A router plate with two tapered pins slides over this top, which itself slides 57 mm forward on a carriage to place the cut. Positions are from its centre line and, at the rear stop, back from the work face. The pins run in a guide (102 × 22 mm base with 37 × 34 mm ears, 8.5 high, changed by hand) at (−127, 2) and a track (102 × 25 × 8.5) at (127, 2); four pads, 102 × 23 × 1.5, lie 61 mm before and behind these centres. The 8 mm bit works midway, within ±43 by ±26 mm, and a 20 mm wide sight slides 40 mm forward to the same place. A sprung latch, 20 mm long with 3.5 mm of travel, holds the guide's left end, and a 2.5 mm tongue hooks its right end under the recess's wall. The sight runs between two screwed rails over two sprung 3 mm balls, and a 4 mm peg under it ends its travel. A 6 mm post on the carriage at (42, 100) meets a 13 mm stop, screwed through this top to a 12 × 10 × 5 mm nut let into its underside, at each end of the 57 mm. Below, V blocks with 30° flanks run at ±147 and 6 mm lock screws with 12 mm washers and 7 mm head stacks pull 1,000 N each at (±133, 100). The front edge, up to 166 mm beyond the carriage, bears 150 N. We make 2,500 a year.

Flatness and many exact pockets call for one milled plate, here aluminium tooling plate, anodised. It measures 419 × 271 × 12.7 mm. The guide's seat sets the thickness: it is 9 mm deep, so the guide lies 0.5 mm below the top, and 3.7 mm of floor remains.

The section through both seats and the bit opening is the weakest. Counting only its 79 mm of full thickness, 150 N × 85 mm / 2,115 mm³ = 6 MPa.

The opening is 112 × 68 mm and clears the bit's reach. Pads sink 0.5 mm and stand 1 mm proud. The lock slots are 6.6 mm wide, run the full 57 mm, and have 14 mm ledges 7.2 mm down, so the screw heads stay below the surface.

The underside has two V grooves, 9 mm wide and 2.5 mm deep. A 20 mm hole under the guide's left end lets a finger push it out, once the top is slid forward, clear of the plate that holds the work, and the latch is drawn back. All pockets have round corners for the cutter.

The part in CadQuery (millimetres):

```python
"""Table."""

import cadquery as cq

SIDES = (-1, 1)
CSK_HEAD = {3: 6.72, 4: 8.96, 5: 11.2}  # ISO 10642
CLEAR = {3: 3.4, 4: 4.5, 5: 5.5, 6: 6.6}
TABLE_L = 419
TABLE_T = 12.7
TABLE_Y = (-83, 188)
TABLE_CORNER = (24, 69)
TABLE_CHAMFER = 0.8
GUIDE_Y, PIN_X = 2, 127
RECESS_L, RECESS_W, RECESS_DEPTH = 102, 94, 7
OPENING = (112, 68)
WINDOW_AT, WINDOW, REAR_HOLES = (-67.5, 130), (101, 70), [(-170, 155), (170, 155)]
PAD = (RECESS_L, 23)
PAD_R = 3.5
PAD_SINK = 0.5
PADS = [(s * PIN_X, GUIDE_Y + t * 61) for s in SIDES for t in SIDES]
TRACK_W = 25
TRACK_H = 8.5
TRACK_SCREWS = [(s * 30, t * 7.8) for s in SIDES for t in SIDES]
GUIDE_W = 22
GUIDE_T = 2
SEAT_PLAY = 0.15
EARS_X, GUIDE_EARS = -2.5, (37, 34)  # they take the pin's push along X, and lie off centre so that the guide fits one way only
GATE_ROOM = 0.8  # beyond the ears' tips, for the vestige of the guide's gate
UNDERCUT_X, UNDERCUT_D, UNDERCUT_H = RECESS_L / 2 - 3, 12, GUIDE_T + 0.3
LATCH_L = 20
LATCH_TRAVEL = 3.5
SEAT_DEPTH = RECESS_DEPTH + GUIDE_T
LATCH_X = -PIN_X - RECESS_L / 2 - LATCH_L / 2
SEAT_END = LATCH_X - LATCH_L / 2 - LATCH_TRAVEL
LATCH_SCREW, FINGER_HOLE, FINGER_D = (LATCH_X - 1, GUIDE_Y), (-160, GUIDE_Y), 20
SIGHT_W = 20
SIGHT_END = 128
SIGHT_TRAVEL = 40
SIGHT_DEPTH = 4.1
SIGHT_Y, SIGHT_PEG = GUIDE_Y + SIGHT_TRAVEL, (6, 110)
SIGHT_CUP = 18.5
DETENTS = [(s * 5, 60) for s in SIDES]
DETENT_DEPTH = 6.5
RAIL_X = 17.5
RAIL_Y = 68
RAIL_L = 62
RAIL_PITCH = 44
RAIL_SCREWS = [(s * RAIL_X, RAIL_Y + t * RAIL_PITCH / 2) for s in SIDES for t in SIDES]
TRAVEL_Y = 57
VEE_W = 9
VEE_DEPTH = 2.5
VEE_ANGLE = 30
VEE_X = 147
VEE_BLOCKS_Y = (38, 112)
V_BLOCK_L = 24
Y_POST = (42, 100)
POST_D = 6
LIMIT_D, LIMIT_H, LEDGE, WIDE_SLOT, LIMIT_NUT = 13, 3.2, 1.8, 14, (12, 10, 5)
LIMIT_OFF = (LIMIT_D + POST_D) / 2
Y_LIMITS = [(Y_POST[0], Y_POST[1] - LIMIT_OFF), (Y_POST[0], Y_POST[1] + TRAVEL_Y + LIMIT_OFF)]
LOCK_X = 133
LOCK_Y = 100
LOCK_DEPTH = 7.2


def rounded(centre, size, radius):
    shape = cq.Sketch().rect(*size).vertices().fillet(radius)
    return cq.Workplane("XY", origin=(*centre, 0)).placeSketch(shape)


def slot(a, b, width, over=0, z=0):
    """A slot along Y whose round ends are centred on a and b, or lie that much beyond them."""
    length = abs(b[1] - a[1]) + 2 * over + width
    return cq.Workplane("XY", origin=(a[0], (a[1] + b[1]) / 2, z)).slot2D(length, width, 90)


def nut_slot(limits, z):
    return slot(*limits, LIMIT_NUT[1] + 0.4, LIMIT_NUT[0] / 2, z)


def table_outline():
    (front, back), half = TABLE_Y, TABLE_L / 2
    right = [(half - TABLE_CORNER[0], front), (half, front + TABLE_CORNER[1]), (half, back)]
    return cq.Workplane("XY").polyline(right + [(-x, y) for x, y in reversed(right)]).close()


def table_pockets():
    """What is sunk from the top: outlines and depth."""
    def lock_slots(width):
        return [slot((s * LOCK_X, LOCK_Y), (s * LOCK_X, LOCK_Y + TRAVEL_Y), width, 0.5) for s in SIDES]

    seat_right, mouth = -PIN_X + RECESS_L / 2, GUIDE_Y + OPENING[1] / 2 - 6
    rails_end = RAIL_Y + RAIL_L / 2
    return {
        "bit opening": ([rounded((0, GUIDE_Y), OPENING, 6)], TABLE_T),
        "window": ([rounded(WINDOW_AT, WINDOW, 6)], TABLE_T),
        "guide recess": ([rounded((-PIN_X, GUIDE_Y), (RECESS_L, RECESS_W), 6)], RECESS_DEPTH),
        "guide seat": ([rounded(((SEAT_END + seat_right) / 2, GUIDE_Y), (seat_right - SEAT_END, GUIDE_W + SEAT_PLAY), 2.6)], SEAT_DEPTH),
        "ear notches": ([rounded((EARS_X - PIN_X, GUIDE_Y), (GUIDE_EARS[0] + SEAT_PLAY, GUIDE_EARS[1] + 2 * GATE_ROOM), 2.6)], SEAT_DEPTH),
        "track seat": ([rounded((PIN_X, GUIDE_Y), (RECESS_L + 0.8, TRACK_W + SEAT_PLAY), 3.5)], TRACK_H),
        "pad seats": ([rounded(at, (PAD[0] + 0.4, PAD[1] + 0.4), PAD_R) for at in PADS], PAD_SINK),
        "rail seat": ([rounded((0, (mouth + rails_end) / 2), (2 * RAIL_X + 9.8, rails_end - mouth + 0.4), 2.6)], SIGHT_DEPTH),
        "sight channel": ([rounded((0, SIGHT_END - 18), (SIGHT_W + 0.8, 36.4), 2.6)], SIGHT_DEPTH),
        "sight notch": ([rounded((0, SIGHT_Y - 5), (SIGHT_CUP + 1, SIGHT_CUP + 11), 5.5)], TABLE_T),
        "peg groove": ([slot(SIGHT_PEG, (SIGHT_PEG[0], SIGHT_PEG[1] - SIGHT_TRAVEL), 4.8, -0.35)], SIGHT_DEPTH + 2.4),
        "lock ledges": (lock_slots(WIDE_SLOT), LOCK_DEPTH),
        "lock slots": (lock_slots(CLEAR[6]), TABLE_T),
        "stop ledge": ([slot(*Y_LIMITS, WIDE_SLOT)], LIMIT_H),
        "stop slot": ([slot(*Y_LIMITS, CLEAR[6])], LIMIT_H + LEDGE),
    }


def table_vees(width):
    front, back = VEE_BLOCKS_Y
    return [slot((s * VEE_X, front), (s * VEE_X, back + TRAVEL_Y), width, V_BLOCK_L / 2, -TABLE_T) for s in SIDES]


table = table_outline().extrude(-TABLE_T).edges("|Z").fillet(5)
table = table.faces(">Z").edges().chamfer(TABLE_CHAMFER)
for outlines, depth in table_pockets().values():
    for outline in outlines:
        table = table.cut(outline.extrude(-depth))
undercut = cq.Workplane("XY", origin=(UNDERCUT_X - PIN_X, GUIDE_Y, -SEAT_DEPTH)).circle(UNDERCUT_D / 2).extrude(UNDERCUT_H)
table = table.cut(undercut)
table = table.cut(nut_slot(Y_LIMITS, -LIMIT_H - LEDGE).extrude(-TABLE_T))
for vee in table_vees(VEE_W):
    table = table.cut(vee.extrude(VEE_DEPTH, taper=VEE_ANGLE))

top = cq.Workplane("XY")
for places, d in ((REAR_HOLES, 7), ([FINGER_HOLE], FINGER_D), (RAIL_SCREWS + [LATCH_SCREW], 3)):
    table = table.copyWorkplane(top).pushPoints(places).hole(d)
table = table.copyWorkplane(top).pushPoints(DETENTS).hole(3.2, SIGHT_DEPTH + DETENT_DEPTH)

underside = cq.Workplane(cq.Plane(origin=(PIN_X, GUIDE_Y, -TABLE_T), xDir=(1, 0, 0), normal=(0, 0, -1)))
table = table.copyWorkplane(underside).pushPoints(TRACK_SCREWS).cskHole(CLEAR[3], CSK_HEAD[3], 90)

result = table
```
